- The owner of a mower turns a knob to set the cutting height. This part links knob and lifting cam through a watertight lid, and gives the clicks that hold the setting.
- Datum: the shared axis, and the plate on which the part turns.
- From below: the cam's stub, 11 mm across with a flat 4 from the axis, ends 10 above the plate. It takes a 4.2 mm screw from above, with a bonded seal 4.5 x 7 x 1 under its head.
- From the front: a sprung pawl, 3.6 thick, with a blunt V nose, presses inward with 5 to 9 N at about 29 from the axis.
- The lid has a bore of 18.8 mm, then a seal chamber of 21.5 from 14.8 to 18 above the plate, for an 18 x 2 O-ring pushed in from above.
- The knob starts 18.3 above the plate, its bore ends 29 above, and it must snap on.
- 12° per click is 2.5 mm of height. The cutter's weight turns back with 0.13 N m.
- 100,000 a year.

Clicks every 12° mean 30 teeth. I mould them in PA6, which is tough.

- **Teeth:** 28 mm radius at the root and about 31 at the tip, as thick as the pawl. Their flanks stand near 45°, so the pawl's 5.3 N resists with roughly 5 N at 29.6 mm, 0.15 N m before friction. That beats the 0.13 N m of the weight, yet fingers can click past it.
- **Drive from below:** a flatted bore of 11.1 mm takes the cam's stub. A 3 mm floor rests over it, and the screw clamps that floor. Water under the knob can reach the screw's hole, so the bonded seal under the head must close it.
- **Seal:** the hub is 18.3 mm across, which leaves 1.6 mm for the 2 mm ring, a squeeze of 0.4. Above, an 18° cone with a rounded shoulder lets the ring slide on uncut.
- **Knob end:** a 17.3 mm stub with a flat turns the knob, and a barb 0.46 mm proud holds it.

The model, in CadQuery:

```python
"""Detent wheel. Its teeth keep the cutting height; its hub passes the lid and takes the knob. A cone with a rounded shoulder leads the greased O-ring onto its seat.

Heights count from the ground under the mower: the plate on which the wheel turns lies at z = 166. The front is -y.
"""

import math
import cadquery as cq

WALL = 3
FINE = math.tan(math.radians(0.6))
CLEAR_D = 4.6
KNOB_Z = (184.3, 198)
FRAME_Z = (163, 166)
STUB_D = 11
STUB_FLAT = 4
STUB_TOP = 176
TEETH, TEETH_R, DETENT_HUB_D, DETENT_TOP = 30, (28, 31), 18.3, 195
KNOB_CATCH_Z, KNOB_CATCH_W = 186.4, 3.4
LEAD_IN, LEAD_SLOPE = 0.5, math.tan(math.radians(18))  # on the hub and on the stub's end, for the ring to pass (ISO 3601-2)
PAWL_T = 3.6


def box(x0, x1, y0, y1):
    return [(x0, y0), (x1, y0), (x1, y1), (x0, y1)]


def polar(r, degrees):
    return r * math.cos(math.radians(degrees)), r * math.sin(math.radians(degrees))


def d_shape(d, flat, z0, z1):
    """A shaft or bore with one flat, on its +x side; the sizes hold at z1."""
    high = z1 - z0
    grow = FINE * high
    shaft = cq.Solid.makeCone(d / 2 + grow, d / 2, high, cq.Vector(0, 0, z0), cq.Vector(0, 0, 1))
    flatted = (
        cq.Workplane("XY", origin=(0, 0, z1))
        .polyline(box(-d, flat, -d, d)).close()
        .workplane(offset=-high)
        .polyline(box(-d - grow, flat + grow, -d - grow, d + grow)).close()
        .loft(ruled=True)
    )
    return cq.Workplane(obj=shaft).intersect(flatted)


z0, (root, tip), seat, end = FRAME_Z[1], TEETH_R, DETENT_HUB_D / 2, KNOB_Z[0] + 0.3
shoulder = end - LEAD_IN / LEAD_SLOPE

teeth = (
    cq.Workplane("XY", origin=(0, 0, z0))
    .polyline([polar(tip + 0.3 if k % 2 else root, -90 + 180 * k / TEETH) for k in range(2 * TEETH)]).close()
    .extrude(PAWL_T)
    .edges("|Z").filter(lambda e: math.hypot(e.Center().x, e.Center().y) > root + 1)
    .fillet(0.6)
)

hub_profile = (
    cq.Sketch()
    .polygon([
        (0, z0 + 1),
        (seat + (shoulder - z0 - 1) * FINE, z0 + 1),
        (seat, shoulder),
        (seat - LEAD_IN, end),
        (0, end),
        (0, z0 + 1),
    ])
    .vertices(">>Y[1]").fillet(1)
)
hub = cq.Workplane("XZ").placeSketch(hub_profile).revolve(360, (0, 0, 0), (0, 1, 0))

stub = (
    d_shape(DETENT_HUB_D - 1, 7.6, KNOB_Z[0], DETENT_TOP)
    .faces(">Z").edges()
    .chamfer(LEAD_IN / LEAD_SLOPE, LEAD_IN)
)

r, z = (DETENT_HUB_D - 1) / 2, KNOB_CATCH_Z
barb = (  # the knob's barb
    cq.Workplane("XZ")
    .polyline([(-r - 0.55, z), (1 - r, z), (1 - r, z + 3), (-r, z + 3), (-r - 0.55, z + 0.6)]).close()
    .extrude(KNOB_CATCH_W / 2, both=True)
)

stub_bore = d_shape(STUB_D + 0.1, STUB_FLAT + 0.05, z0 - 1, STUB_TOP)
relief = cq.Workplane("XY", origin=(0, 0, z0 - 1)).circle((STUB_D + 0.8) / 2).extrude(1.3)

floor = STUB_TOP + WALL
high = DETENT_TOP + 1 - floor
head_bore = cq.Workplane(
    obj=cq.Solid.makeCone(11.4 / 2, 11.4 / 2 + FINE * high, high, cq.Vector(0, 0, floor), cq.Vector(0, 0, 1))
)
screw_hole = cq.Workplane("XY", origin=(0, 0, STUB_TOP - 1)).circle(CLEAR_D / 2).extrude(5)

wheel = (
    teeth.union(hub).union(stub).union(barb)
    .cut(stub_bore).cut(relief)
    .cut(head_bore).cut(screw_hole)
)

result = wheel
```
